A telephone jack's circuit board slides into an open-backed tray. This part closes the tray, locks the board in and gives the wiring colour code a place on each side. Positions are from the middle of its face toward the board, level with the board's underside; forward is toward the plug.

- The board is 19.4 wide and 1.6 thick, and ends 0.2 forward of the datum. It must be pressed home without rattle.
- The tray's side seats are 21.8 apart. They run 15.6 forward, from 2.7 below the datum to 4.3 above.
- Each seat has a window from 0.15 below to 1.55 above. Its rear edge, 13.7 forward, is there to catch on.
- The tray's walls end above the rear opening, 1.8 over the datum.
- Under the board, the floor lies 1.15 below the datum, with 6.9 free between two ribs.
- Overall width is at most 27 mm.
- It goes on from behind, by a push. White, V-0; 1,000,000 a year.

A U does all three jobs: its rear wall closes the tray and its long sides carry both the hooks and the colour code. It is moulded in PC-ABS V0. The mould parts at the datum level, under the hooks and over the shelf, so it needs no slides.

The side walls are 1.1 thick. Each hook overlaps its window's edge by 0.55, and its ramp spreads the wall by that much. Over 13.7 of free length the strain is 1.5 x 1.1 x 0.55 / 13.7² = 0.5%, which the plastic takes easily.

Two crush ribs of 0.4 radius bridge the 0.2 gap to the board. The 0.2 left over presses the board home and keeps the hooks tight. A routed board's length varies by about ±0.1, and one that is 0.1 short would stand 0.05 clear of ribs of 0.25 radius and rattle; with 0.4, there is still 0.1 over on the short board.

The rear wall is 1.2 thick and stops 1.6 up, below the tray's walls. A shelf 6.6 wide slips between floor and board and keeps the cover at its height.

The part in FreeCAD (millimetres):

```python
"""Rear cover. Origin: the middle of the rear wall's inner face, level with the board's underside.

The constants that end in _Y, _Z, _Z0 or _Z1 are places in the whole jack, from the lower edge of its front face."""

import math

import FreeCAD as App
import Part
from FreeCAD import Vector

DRAFT = 0.5
PLAY = 0.05
LAND = 0.4
TRAY_Z0 = -1.4
REAR_Y = 31.9
SEAT_X = 10.9
WINDOW_Y = 17  # the edge that the cover's hooks catch
FLOOR_Z = 0.15
COVER_Y, COVER_Z1, COVER_R = 15.2, 5.5, 0.6
COVER_T = 1.1  # thick enough to fill, and sunk into the tray's side
REAR_WALL_T, REAR_WALL_H = 1.2, 1.6
REAR_WALL_Y = REAR_Y - REAR_WALL_T
HOOK_L, HOOK_D, HOOK_H = 1.6, 0.6, 1.4
CRUSH_X, CRUSH_R = 7, 0.4  # two crush ribs press the board home and keep the hooks tight, even if the board is 0.1 short
SHELF_W, SHELF_D = 6.6, 1  # lies between floor and board, and keeps the cover at its height
BOARD_Z = 1.3


def block(x0, x1, y0, y1, z0, z1):
    """A square block between these faces."""
    return Part.makeBox(x1 - x0, y1 - y0, z1 - z0, Vector(x0, y0, z0))


def polygon(points):
    """A flat face with these corners."""
    return Part.Face(Part.makePolygon(points + points[:1]))


def mirrored(shape):
    """The same shape on the other side of the cover."""
    return shape.mirror(Vector(0, 0, 0), Vector(1, 0, 0))


inner, front, catch = SEAT_X + PLAY, COVER_Y - REAR_WALL_Y, WINDOW_Y - REAR_WALL_Y
top, bottom = COVER_Z1 - BOARD_Z, TRAY_Z0 - BOARD_Z
slope = math.tan(math.radians(DRAFT))


def drafted(x, y0, y1, slope):
    """A block from -x to x and y0 to y1 at z = 0, that narrows by the slope both upwards and downwards."""
    up, down = slope * top, -slope * bottom
    y, length = y0 - 1, y1 - y0 + 2
    across = polygon([
        Vector(-x, y, 0),
        Vector(-x + up, y, top),
        Vector(x - up, y, top),
        Vector(x, y, 0),
        Vector(x - down, y, bottom),
        Vector(-x + down, y, bottom),
    ]).extrude(Vector(0, length, 0))
    along = polygon([
        Vector(-x - 1, y0, 0),
        Vector(-x - 1, y0 + up, top),
        Vector(-x - 1, y1 - up, top),
        Vector(-x - 1, y1, 0),
        Vector(-x - 1, y1 - down, bottom),
        Vector(-x - 1, y0 + down, bottom),
    ]).extrude(Vector(2 * x + 2, 0, 0))
    return across.common(along)


outside = drafted(inner + COVER_T, front, REAR_WALL_T, slope)
top_edges = [e for e in outside.Edges if e.CenterOfMass.z > top - 0.01]
outside = outside.makeFillet(COVER_R, [min(top_edges, key=lambda e: e.CenterOfMass.y)])

# The rear corners are round, and their radius shrinks with the draft
corner_x, corner_y = inner + COVER_T - COVER_R, REAR_WALL_T - COVER_R
square = block(corner_x, corner_x + 2 * COVER_R, corner_y, corner_y + 2 * COVER_R, bottom - 1, top + 1)
corner = polygon([
    Vector(corner_x, corner_y, bottom),
    Vector(corner_x + COVER_R + slope * bottom, corner_y, bottom),
    Vector(corner_x + COVER_R, corner_y, 0),
    Vector(corner_x + COVER_R - slope * top, corner_y, top),
    Vector(corner_x, corner_y, top),
]).revolve(Vector(corner_x, corner_y, 0), Vector(0, 0, 1), 90)
outside = outside.cut(square).cut(mirrored(square))
outside = outside.fuse(corner).fuse(mirrored(corner)).removeSplitter()

inside = drafted(inner, 2 * front, 0, -slope)
cover = outside.cut(inside)

# The rear wall is low, and tucks under the ends of the tray's walls
cover = cover.cut(block(-inner - PLAY, inner + PLAY, -LAND, REAR_WALL_T, REAR_WALL_H, COVER_Z1))

shelf_z = FLOOR_Z + PLAY - BOARD_Z
shelf = polygon([
    Vector(-SHELF_W / 2, PLAY, shelf_z),
    Vector(-SHELF_W / 2, -SHELF_D, shelf_z),
    Vector(-SHELF_W / 2, -SHELF_D, -LAND),
    Vector(-SHELF_W / 2, -SHELF_D + LAND, 0),
    Vector(-SHELF_W / 2, PLAY, 0),
]).extrude(Vector(SHELF_W, 0, 0))
cover = cover.fuse(shelf)

for x in (-CRUSH_X, CRUSH_X):
    cover = cover.fuse(Part.makeCylinder(CRUSH_R, REAR_WALL_H, Vector(x, 0, 0)))

# Hooks catch in the housing's side windows
hook = polygon([
    Vector(inner + PLAY, catch, 0),
    Vector(inner - HOOK_D, catch, 0),
    Vector(inner - HOOK_D, catch - LAND, 0),
    Vector(inner + PLAY, catch - HOOK_L, 0),
]).extrude(Vector(0, 0, HOOK_H))
cover = cover.fuse(hook).fuse(mirrored(hook))

result = cover.removeSplitter()
Part.show(result)
```
